This piece holds the lens and sensor of the pilot's camera on a racing quadcopter, and tilts by hand from level to 30° up.

Take the pivot axis as datum, with the camera level. The pivot is an M2 screw across a fork 4.4 mm wide inside; tightening it squeezes the fork and holds the angle. Between the fork's cheeks is a fixed flat stop, level with the aircraft, 3.05 mm above the axis and 7 mm long fore and aft, centred over it. Use it to end the travel both ways. The cheeks reach 3.5 mm below the axis.

The line of sight runs 16.2 mm below the pivot. The lens has an M12 x 0.5 thread and must be focused, then locked from below. The sensor board is 19 mm square, its front face 12 mm behind the pivot, with two 2 mm tapping screws at opposite corners, 7 mm off the line of sight each way; its chip stands 1.2 mm proud. It gets knocks and damp. 2,000 a year.

Lens, sensor and pivot must stay in line, so I make them one ABS moulding, opened along the line of sight. The pivot hole runs across that and the lug's sides have no draft, so a slide from each side forms the lug; the lock screw's hole is drilled after moulding.

At the back is a 19 mm square case with 1.4 mm walls. The sensor board closes it and screws into two corner bosses, leaving room for the chip. In front a 15.6 mm sleeve takes the lens. Its M12 x 0.5 thread is cut after moulding, since one this fine is poor to mould, and it runs about 9 mm so that the lens stays square while it is focused. A rib under the sleeve gives a small tapping screw enough depth to lock it.

The lug is 4.4 mm thick, to fill the fork, with a 2.2 mm hole. Its top is rounded to 3 mm about the pivot, so it turns beneath the stop. Behind the round, one flat meets the stop at level; in front, another at 30° meets it at full tilt.

The part in CadQuery (millimetres):

```python
"""Lens holder. Origin on the pivot axis, midway between the fork's cheeks; x is up and z forward, along the line of sight."""

import math
import cadquery as cq

SMALL_PILOT = 1.6
PILOT_DEPTH = 6
DRAFT = 1
TILT_RANGE = (0, 30)
BRACKET_BOSS = 4.4
FORK_GAP = 4.4
LUG_R = 3
PIVOT_HOLE = 2.2
CHEEK_R = 3.5
LENS_DROP = 16.2
LENS_THREAD = 12
SLEEVE_D, SLEEVE_FRONT, CASE_FRONT, CASE_BACK, CASE_W, CASE_WALL = 15.6, 2.5, -5, -12, 19, 1.4
CASE_SCREW = 7
LOCK_Z = -0.5
LOCK_BOSS = 9.3


def cone(r1, r2, height, base):
    return cq.Workplane(obj=cq.Solid.makeCone(r1, r2, height, cq.Vector(*base), cq.Vector(0, 0, 1)))


def rounded_block(width, radius, height):
    """Drafted square block with round corners, standing on the back of the case."""
    profile = cq.Sketch().rect(width, width).vertices().fillet(radius)
    return cq.Workplane("XY", origin=(-LENS_DROP, 0, CASE_BACK)).placeSketch(profile).extrude(height, taper=DRAFT)


def lens_holder_blank():
    """The holder as moulded. Two flats on its lug meet the fork's tongue at the ends of the tilt."""
    end = math.radians(TILT_RANGE[1])
    touch = (LUG_R * math.cos(end), LUG_R * math.sin(end))
    toe = (touch[0] - CHEEK_R * math.sin(end), touch[1] + CHEEK_R * math.cos(end))
    root = SLEEVE_D / 2 - LENS_DROP - 1

    case = rounded_block(CASE_W, 2.5, CASE_FRONT - CASE_BACK)
    sleeve = cone(SLEEVE_D / 2 + 0.15, SLEEVE_D / 2, SLEEVE_FRONT - CASE_FRONT, (-LENS_DROP, 0, CASE_FRONT))
    lug = (
        cq.Workplane("XZ")
        .moveTo(LUG_R, 0)
        .lineTo(LUG_R, -2.7)
        .lineTo(0, CASE_FRONT)
        .lineTo(root, CASE_FRONT)
        .lineTo(root, SLEEVE_FRONT)
        .lineTo(root + 1.5, SLEEVE_FRONT)
        .lineTo(-1.5, toe[1])
        .lineTo(*toe)
        .lineTo(*touch)
        .threePointArc((LUG_R * math.cos(end / 2), LUG_R * math.sin(end / 2)), (LUG_R, 0))
        .close()
        .extrude(FORK_GAP / 2, both=True)
    )
    # rib for the lock screw
    rib = (
        cq.Workplane("XY", origin=(-LENS_DROP - LOCK_BOSS + 1.5, 0, CASE_FRONT))
        .rect(3, BRACKET_BOSS)
        .extrude(SLEEVE_FRONT - CASE_FRONT, taper=DRAFT)
    )
    pivot = cq.Workplane("XZ").circle(PIVOT_HOLE / 2).extrude(FORK_GAP, both=True)
    holder = case.union(sleeve).union(lug).union(rib).cut(pivot)

    # room of the sensor
    room = CASE_FRONT - CASE_BACK - CASE_WALL
    holder = holder.cut(rounded_block(CASE_W - 2 * CASE_WALL, 1.2, room))
    for s in (CASE_SCREW, -CASE_SCREW):
        base = (-LENS_DROP + s, s, CASE_BACK)
        holder = holder.union(cone(BRACKET_BOSS / 2 - 0.2, BRACKET_BOSS / 2 - 0.1, room, base))
        holder = holder.cut(cone(SMALL_PILOT / 2 + 0.04, SMALL_PILOT / 2 - 0.04, PILOT_DEPTH - 0.4, base))

    return holder.cut(
        cone(
            LENS_THREAD / 2 - 0.4,
            LENS_THREAD / 2 - 0.5,
            SLEEVE_FRONT - CASE_FRONT + CASE_WALL,
            (-LENS_DROP, 0, CASE_FRONT - CASE_WALL),
        )
    )


blank = lens_holder_blank()
lens_hole = (
    cq.Workplane("XY", origin=(-LENS_DROP, 0, CASE_BACK))
    .circle(LENS_THREAD / 2)
    .extrude(SLEEVE_FRONT - CASE_BACK)
)
lock_hole = cq.Workplane("YZ", origin=(-LENS_DROP, 0, LOCK_Z)).circle(SMALL_PILOT / 2).extrude(-CASE_W)

result = blank.cut(lens_hole).cut(lock_hole)
```
